An encoder rides on the end of a motor shaft on its own small bearings. Its body must not turn with the shaft, yet the shaft runs out slightly, and a rigid tie would load those bearings.

Datum: shaft axis, in the plane of the motor's seats.
- Motor side: M3 threads at (0, ±29) mm
- Encoder side: M3 threads at (±19.6, 0) mm, in seats that face the motor's across a gap of 0.3 mm
- Shaft hub through the middle: 12 mm across, rotating
- Surrounding wall: 65 mm across
- Radial runout 0.03 mm, every turn, in any direction: 3 N at most on the bearings
- Stiffness against turning: 1,000 N m/rad or more
- About 90 °C, no lubrication, no play
- 20,000 a year

Free play would show up as angle error, so the tie is one flat spring with no sliding joint. It is stamped from hard 301 strip, 0.3 mm thick.

Slender arms bend easily sideways but hardly stretch. Four run along x and lead to the motor's screws; they give along y. Four run along y and lead to the encoder's screws; they give along x. Any runout is a mix of the two.

Each arm is 0.8 mm wide. With free lengths of 12.5 and 14.5 mm, 4 × 12EI/L³ gives about 59 and 38 N/mm, so 0.03 mm costs at most 1.8 N. Turning has to stretch the arms, which alone give about 2,900 N m/rad; the plate between them lowers that, and a test must confirm the total.

Slots 1.5 mm wide free the arms, with 0.5 mm fillets at the roots by the screw pads. The 16 mm centre hole clears the hub by 2 mm.

The model, in build123d:

```python
"""Encoder spring. A plate hung in slender arms, which stretch only when it turns: two pairs give along x, and two along y."""

from build123d import *

CLEAR = {2: 2.2, 2.5: 2.9, 3: 3.4, 4: 4.5, 6: 6.6}
MOUNT_R = 29  # the motor's screws
SPRING_T = 0.3
SPRING_BORE = 16
SPRING_PAD = 6.4
SPRING_ARM = 0.8  # estimated with the plate's give: 37 to 55 N/mm radially, and 1800 N m/rad in turning
SPRING_SLOT = 1.5
SPRING_ARMS_AT = 22.5  # the arms that lead to the motor's screws
SPRING_REACH = (15, 17)  # of those arms, and of the arms that lead to the encoder's screws
FOOT_R = 19.6
MOUNTS = [(0, MOUNT_R), (0, -MOUNT_R)]
FEET = [(FOOT_R, 0), (-FOOT_R, 0)]

across = (SPRING_ARM + SPRING_SLOT) / 2
with BuildPart() as spring:
    with BuildSketch() as flat:
        RectangleRounded(2 * FOOT_R + SPRING_ARM, 2 * SPRING_ARMS_AT + SPRING_ARM, 2)
        with Locations(*FEET):
            Circle(SPRING_PAD / 2 + SPRING_SLOT, mode=Mode.SUBTRACT)
        with GridLocations(2 * (FOOT_R - across), 0, 2, 1):
            SlotCenterToCenter(2 * SPRING_REACH[1], SPRING_SLOT, rotation=90, mode=Mode.SUBTRACT)
        with Locations(*FEET):
            Rectangle(SPRING_ARM, 2 * SPRING_REACH[1])
            Circle(SPRING_PAD / 2)
        SlotCenterToCenter(2 * MOUNT_R, SPRING_PAD, rotation=90)
        with GridLocations(0, 2 * (SPRING_ARMS_AT - across), 1, 2):
            SlotCenterToCenter(2 * SPRING_REACH[0], SPRING_SLOT, mode=Mode.SUBTRACT)
        roots = [v for v in flat.vertices() if 1 < abs(v.Y) < SPRING_PAD or abs(abs(v.X) - SPRING_PAD / 2) < 0.01 and abs(v.Y) < MOUNT_R - 1]
        fillet(roots, 0.5)
        Circle(SPRING_BORE / 2, mode=Mode.SUBTRACT)
        with Locations(*FEET, *MOUNTS):
            Circle(CLEAR[3] / 2, mode=Mode.SUBTRACT)
    extrude(amount=SPRING_T)

result = spring.part
```
